- Closes the window in each sloping side of a metal hood over a small robot's electronics. A Wi-Fi antenna is stuck behind one, so signals must pass.
- Datum: middle of the slope's upper edge; sizes run along the edge and down the slope, which is 60.5 mm long.
- Window: 106 mm long at 10 down, widening to 176 mm at 44.5 down.
- Hood's holes, 3.1 mm: 59.5 to each side at 7.5 down, and 92 to each side at 50.5 down.
- A 1 mm soft seal lies between it and the hood's inside.
- It backs a foam strip 12 mm wide, centred 53.5 down, which is pressed onto the body's wall. The strip reaches 99 mm from the datum at the rear.
- Damp, dust, knocks from debris. 200 a year.

Metal would block the antenna, and glass would not stand the knocks, so I take 2 mm polycarbonate, cut flat.

The outline follows the window as a trapezium: 123 mm long at the top, 198 mm at the bottom. It starts 2.5 mm down the slope, which leaves a 7.5 mm lap above the window for the soft seal.

Below the window it runs on to 58.5 mm. That lower band backs nearly all of the foam strip's width and stops 2 mm short of the slope's end. Its ends stand 99 mm from the middle, as far as the strip reaches.

The four 3.1 mm holes match the hood's. Corners have a 2 mm radius. The shape is symmetrical about its middle, so one pane fits either side of the hood.

CAD program (FreeCAD, mm):

```python
"""Hood pane."""

import FreeCAD as App
import Part
from FreeCAD import Vector

SIDES = (-1, 1)
RIVET_HOLE = 3.1
PANE_T = 2
PANE_R = 2
TAIL_Y = 203
HOOD_Y = 104
HOOD_PANE = [(61.5, 2.5), (TAIL_Y - HOOD_Y, 51.5), (TAIL_Y - HOOD_Y, 58.5)]  # half of a pane
HOOD_RIVETS = [(s * u, v) for s in SIDES for u, v in ((59.5, 7.5), (92, 50.5))]


def both_halves(half):
    """The corners of a symmetric outline, from those on its right."""
    return [*half, *[(-u, v) for u, v in half[::-1]]]


points = [Vector(u, v, 0) for u, v in both_halves(HOOD_PANE)]
outline = Part.makePolygon(points + points[:1])
pane = Part.Face(outline).extrude(Vector(0, 0, PANE_T))

upright_edges = [e for e in pane.Edges if e.BoundBox.ZLength > PANE_T / 2]
pane = pane.makeFillet(PANE_R, upright_edges)

for u, v in HOOD_RIVETS:
    pane = pane.cut(Part.makeCylinder(RIVET_HOLE / 2, PANE_T + 2, Vector(u, v, -1)))

result = pane
Part.show(result)
```
